- Drives a toothed belt from a gearmotor in a small robot.
- Datum: outer face of the plate that the motor is screwed to.
- Shaft: 6 mm, ending 20 mm out, with a flat 2.5 mm from its axis along the last 16 mm.
- Two M3 button heads, 1.65 mm high, hold the motor. They sit 13.4 mm from the shaft's axis on opposite sides, and must be loosened and tightened with the belt on.
- Belt: HTD 3 mm pitch, 9 mm wide, 270 mm long, 1:1 at 75 mm centres; its middle runs 9.75 mm out. The driven pulley guides only its outer edge.
- Torque: 1.2 N m driving, 1.5 N m braking, both ways.
- Ten a year.

Belt tension is set by sliding the motor, whose screws lie right behind this pulley. Two curved windows, 5 mm wide at 13.4 mm radius, let a hex key through to them. They leave 1.6 mm under the tooth grooves, so they can't be wider by much.

The 1:1 belt fixes 40 teeth. They are 10.5 mm long for the 9 mm belt. A 44 mm flange on the plate's side keeps the belt from running inward and clears the screw heads by 0.85 mm; the outer end is open, so the belt slides on.

Beyond the teeth a 15 mm boss takes an M3 set screw onto the shaft's flat. One small screw for 1.5 N m in both directions is the weak point and needs a test.

It is turned and reamed from 6061-T6, with teeth and windows milled.

CAD program (CadQuery, mm):

```python
"""Motor pulley. z runs outward from the inner end of the teeth, which lies 4.5 mm out from the plate's outer face."""

import math

import cadquery as cq

SIDES = (1, -1)
PULLEY_TEETH = 40
PULLEY_D = 37.44
GROOVE_D = 2.2
GROOVE_R = 18.6
PULLEY_W = 10.5
PULLEY_BLANK, TOOTH_LEAD = 41, 0.7
MOTOR_PULLEY_OUTSIDE = [(14, 16), (15, 15.5), (15, PULLEY_W), (PULLEY_BLANK, PULLEY_W), (PULLEY_BLANK, 0), (43, 0), (44, -0.5), (44, -1.5), (43, -2)]
MOTOR_PULLEY_SCREW, KEY_WINDOW = 13.2, (13.4, 5, 50)             # a key reaches the motor's screws through the pulley: radius, width, degrees
MOTOR_SHAFT = 6


def turned(outside, inside):
    """A round piece from its two profiles, (diameter, z), both listed from the same end."""
    points = [(d / 2, z) for d, z in outside + inside[::-1]]
    return cq.Workplane("XZ").polyline(points).close().revolve(360, (0, 0, 0), (0, 1, 0))


def bore(d, outside, lead=0.4):
    """The profile of a through hole with a lead-in at each end."""
    a, b = outside[0][1], outside[-1][1]
    return [(d + 2 * lead, a), (d, a - lead), (d, b + lead), (d + 2 * lead, b)]


def radial_hole(d, z, length):
    """A hole from the axis out along +x, for a set screw."""
    return cq.Workplane("YZ", origin=(0, 0, z)).circle(d / 2).extrude(length)


def curved_slot(radius, width, sweep, middle):
    def at(r, angle):
        return r * math.cos(math.radians(angle)), r * math.sin(math.radians(angle))

    inner, outer = radius - width / 2, radius + width / 2
    start, end = middle - sweep / 2, middle + sweep / 2
    return (
        cq.Workplane("XY")
        .moveTo(*at(outer, start))
        .threePointArc(at(outer, middle), at(outer, end))
        .tangentArcPoint(at(inner, end), relative=False)
        .threePointArc(at(inner, middle), at(inner, start))
        .tangentArcPoint(at(outer, start), relative=False)
        .close()
    )


def pulley_gaps():
    """What is cut from a pulley's blank to leave its round-bottomed teeth, with a lead-in for the belt."""
    return (
        cq.Workplane("XY")
        .circle(PULLEY_BLANK / 2 + 1)
        .circle(PULLEY_D / 2)
        .extrude(PULLEY_W)
        .polarArray(GROOVE_R, 0, 360, PULLEY_TEETH)
        .circle(GROOVE_D / 2)
        .extrude(PULLEY_W)
        .union(turned([(PULLEY_D + 2, PULLEY_W), (PULLEY_D + 2, PULLEY_W - TOOTH_LEAD - 1)], [(PULLEY_D - 2 * TOOTH_LEAD, PULLEY_W)]))
    )


pulley = (
    turned(MOTOR_PULLEY_OUTSIDE, bore(MOTOR_SHAFT, MOTOR_PULLEY_OUTSIDE))
    .cut(pulley_gaps())
    .cut(radial_hole(3, MOTOR_PULLEY_SCREW, 10))
)
for s in SIDES:
    pulley = pulley.cut(curved_slot(*KEY_WINDOW, 90 * s).extrude(PULLEY_W, both=True))

result = pulley
```
